- Leads water from the filler on a robot's shoulder down into its tank.
- Datum: the tank's outer top face, on the pipe's upright axis.
- Bottom: a rubber sleeve for 63 mm pipe sits in the tank's top wall and reaches 7 mm below the datum. Below it the tank is free for at least 30 mm.
- Middle: a PVC flange with a 63.2 mm bore, from 149 to 157 mm up, is screwed to a shelf. It takes the pull and twist of the cap.
- Top: the PVC filler collar has a 63.2 mm socket from 255 mm up to its stop at 268 mm.
- Carries tap water, poured from a jug or hose. Traces of ozone rise from the tank.
- No pressure.
- Needed: 40 a year.

Both fittings are PVC, and the sleeve wants 63 mm, a stock size of PVC pressure pipe. So this is a length of that pipe, sawn square and chamfered outside at its lower end. It can be solvent-cemented into collar and flange, and PVC stands the ozone.

The length follows from the two ends. From the datum to the collar's stop is 268 mm. Another 12 mm goes down through the sleeve, so the pipe still shows 5 mm below the rubber and cannot slip out of its grip if the tank sits a little low. That makes 280 mm.

The wall is 3 mm. With no pressure inside, strength does not decide it. It leaves a 57 mm bore, wide enough for a hose or a quick pour. There are no holes or steps, since the flange already holds the pipe against turning and lifting.

The chamfer is a lead-in, 1.5 mm deep and 3 mm long. The sleeve's free bore is about 1.5 mm smaller than the pipe, and about 2.3 mm smaller once the tank's hole squeezes it, so a sharp sawn edge can cut or roll the rubber on its way through. The chamfer's tip, 60 mm across, enters the squeezed bore of 60.7 mm freely, and 2 mm of full diameter are still left below the rubber.

The part in FreeCAD (millimetres):

```python
"""Filler pipe. z = 0 is its lower end, 12 below the tank's outer top face."""

import FreeCAD as App
import Part
from FreeCAD import Vector

TANK = (280, 180, 260)
TANK_Z = 347
FILLER_PIPE = 63
PIPE_TOP = 875
FILLER_WALL = 3
LEAD_IN = (1.5, 3)  # outside chamfer that eases the lower end through the tank's sleeve: depth, length


def turned(points):
    """A profile of (radius, z) revolved about z."""
    corners = [Vector(r, 0, z) for r, z in points]
    face = Part.Face(Part.makePolygon(corners + corners[:1]))
    return face.revolve(Vector(0, 0, 0), Vector(0, 0, 1), 360)


d = FILLER_PIPE
bore = FILLER_PIPE - 2 * FILLER_WALL
t = PIPE_TOP - TANK_Z - TANK[2] + 12

result = turned([(bore / 2, 0), (d / 2 - LEAD_IN[0], 0), (d / 2, LEAD_IN[1]), (d / 2, t), (bore / 2, t)])
Part.show(result)
```
